- Closes the outside of an exoskeleton's knee drive against splashes, fingers and knocks. One shape serves both legs.
- Datum: joint axis; x forward on the right leg and rearward on the left, y up the shank, z outward from the base's inner face; mm.
- Base: 120 wide, round top R60, lower end at y −280 with corners R48, rim at z 18. Inside the rim a lip, set in 2.8, rises to z 21; lugs rise to z 27.
- The lugs take M3 screws at z 23: both sides at y −62, and the middle of the lower end.
- To clear: a sensor board, corners at x ±23, y 28.5, top z 62.6, with screw heads to z 64.3; a brake Ø48 at y −124.7, top z 65; its release lever, top z 61, which reaches 38.5 from the brake's axis toward +x.
- A 2 mm pull cord leaves through the front face at x 16, y −170.
- A Ø7 cable socket sits in the lower end at z 33.
- A badge Ø56 × 1 marks the joint axis.
- Room outward: z 80. 60 a year.

Sixty shallow shells a year suit vacuum forming: ABS drawn over a simple form to a mean wall of 2 mm, then trimmed, drilled and painted. The shell has some 670 cm² of surface over a footprint of 383 cm², so the sheet thins by a factor of 1.75 and must start about 3.5 mm thick. An injection mould would not be repaid.

Forming wants taper and large radii. The walls lean in by 3° up to z 46, and then a 43° bevel runs to a flat face at z 70. The shoulder has a 22 mm radius and the upper crease 7 mm, so the sheet does not thin at a sharp corner and a knock slides off. The inside of the face is at z 68, or 67.2 under the recesses, which clears the brake by at least 2 mm. The bevel clears the brake's lever by 2.4 mm.

The edge stops 0.3 mm above the base's rim, outside its lip, so trimming errors do not hold the cover off. The badge lies in a recess 0.8 mm deep with 45° sides that release from the form. A long shallow panel runs below it. The holes are 3.4 mm for the screws, 3 mm for the cord and 7.2 mm for the socket.

CAD program (build123d, mm):

```python
"""Knee cover."""

import math
from build123d import *

def sin(angle):
    return math.sin(math.radians(angle))


def cos(angle):
    return math.cos(math.radians(angle))


def tan(angle):
    return math.tan(math.radians(angle))


CLEAR = {3: 3.4, 4: 4.5, 5: 5.5, 6: 6.6}
HOUSING_WIDTH, HOUSING_DEPTH, HOUSING_CORNER = 120, 70, 48
HOUSING_END = {"hip": 310, "knee": 280}
RIM_TOP = 18
COVER_WALL, COVER_DRAFT, COVER_SHOULDER, COVER_BEVEL, SHOULDER_R, CREASE_R = 2, 3, 46, 43, 22, 7
COVER_SCREW_Y, COVER_SCREW_Z, COVER_SEAM = -62, 23, 0.3
BADGE_D = 56
RECESS = 0.8
PANEL_WIDTH = 42
PANEL_TOP = -50
PANEL_MARGIN = 58
RECESS_DRAFT = 45
FOOT_SOCKET_Z, FOOT_SOCKET_D = 33, 7
CORD_HOLE = 3
CORD_EXIT = {"hip": (16, -243), "knee": (16, -170)}


def holes(points, diameter, z0, z1, mode=Mode.SUBTRACT):
    with Locations(*[(x, y, (z0 + z1) / 2) for x, y in points]):
        Cylinder(diameter / 2, abs(z1 - z0), mode=mode)


def cross_hole(at, along, diameter, depth, mode=Mode.SUBTRACT):
    with Locations(Plane(at, z_dir=along)):
        Cylinder(diameter / 2, depth, align=(Align.CENTER, Align.CENTER, Align.MIN), mode=mode)


def rounded(xs, ys, radius):
    with BuildSketch() as sketch:
        with Locations((sum(xs) / 2, sum(ys) / 2)):
            RectangleRounded(abs(xs[1] - xs[0]), abs(ys[1] - ys[0]), radius)
    return sketch.sketch


def about(size, middle=0):
    return middle - size / 2, middle + size / 2


def housing_outline(end, inset=0):
    half = HOUSING_WIDTH / 2 - inset
    with BuildSketch() as sketch:
        Rectangle(2 * half, end - inset, align=(Align.CENTER, Align.MAX))
        fillet(sketch.vertices().group_by(Axis.Y)[0], HOUSING_CORNER - inset)
        Circle(half)
    return sketch.sketch


def on_cover(joint, heading, z):
    """A plane on the cover's outside: on its front (0), rear (180) or lower end (270)."""
    inset = (z - RIM_TOP) * tan(COVER_DRAFT)
    at = (0, inset - HOUSING_END[joint], z) if heading == 270 else ((HOUSING_WIDTH / 2 - inset) * cos(heading), COVER_SCREW_Y, z)
    return Plane(at, z_dir=(cos(heading) * cos(COVER_DRAFT), sin(heading) * cos(COVER_DRAFT), sin(COVER_DRAFT)))


def cover_screws(joint):
    return [on_cover(joint, heading, COVER_SCREW_Z) for heading in (0, 180, 270)]


def cover_form(joint, wall=0):
    """The cover's outside or, a wall further in, its inside."""
    end, top = HOUSING_END[joint], HOUSING_DEPTH - wall
    shoulder = COVER_SHOULDER - wall * sin((COVER_BEVEL + COVER_DRAFT) / 2) / cos((COVER_BEVEL - COVER_DRAFT) / 2)
    with BuildPart() as part:
        extrude(Pos(0, 0, RIM_TOP) * housing_outline(end, wall), amount=shoulder - RIM_TOP, taper=COVER_DRAFT)
        extrude(part.faces().sort_by(Axis.Z)[-1], amount=top - shoulder, taper=COVER_BEVEL)
        fillet(part.edges().filter_by_position(Axis.Z, shoulder - 0.1, shoulder + 0.1), SHOULDER_R - wall)
        fillet(part.faces().sort_by(Axis.Z)[-1].edges(), CREASE_R - wall)
        spread = wall * tan((90 - RECESS_DRAFT) / 2)
        with BuildSketch(Plane.XY.offset(top - RECESS)):
            Circle(BADGE_D / 2 + 0.5 + spread)
            add(rounded(about(PANEL_WIDTH + 2 * spread), (PANEL_MARGIN - end - spread, PANEL_TOP + spread), 6 + spread))
        extrude(amount=RECESS + 0.2, taper=-RECESS_DRAFT, mode=Mode.SUBTRACT)
    return part.part


joint = "knee"

outside, inside = cover_form(joint), cover_form(joint, COVER_WALL)
with BuildPart() as part:
    add(outside)
    add(inside, mode=Mode.SUBTRACT)
    split(bisect_by=Plane.XY.offset(RIM_TOP + COVER_SEAM))
    for seat in cover_screws(joint):
        cross_hole(seat.origin + seat.z_dir, -seat.z_dir, CLEAR[3], COVER_WALL + 2)
    holes([CORD_EXIT[joint]], CORD_HOLE, COVER_SHOULDER, HOUSING_DEPTH)
    if joint == "knee":
        seat = on_cover(joint, 270, FOOT_SOCKET_Z)
        cross_hole(seat.origin + seat.z_dir, -seat.z_dir, FOOT_SOCKET_D + 0.2, COVER_WALL + 2)

result = part.part
```
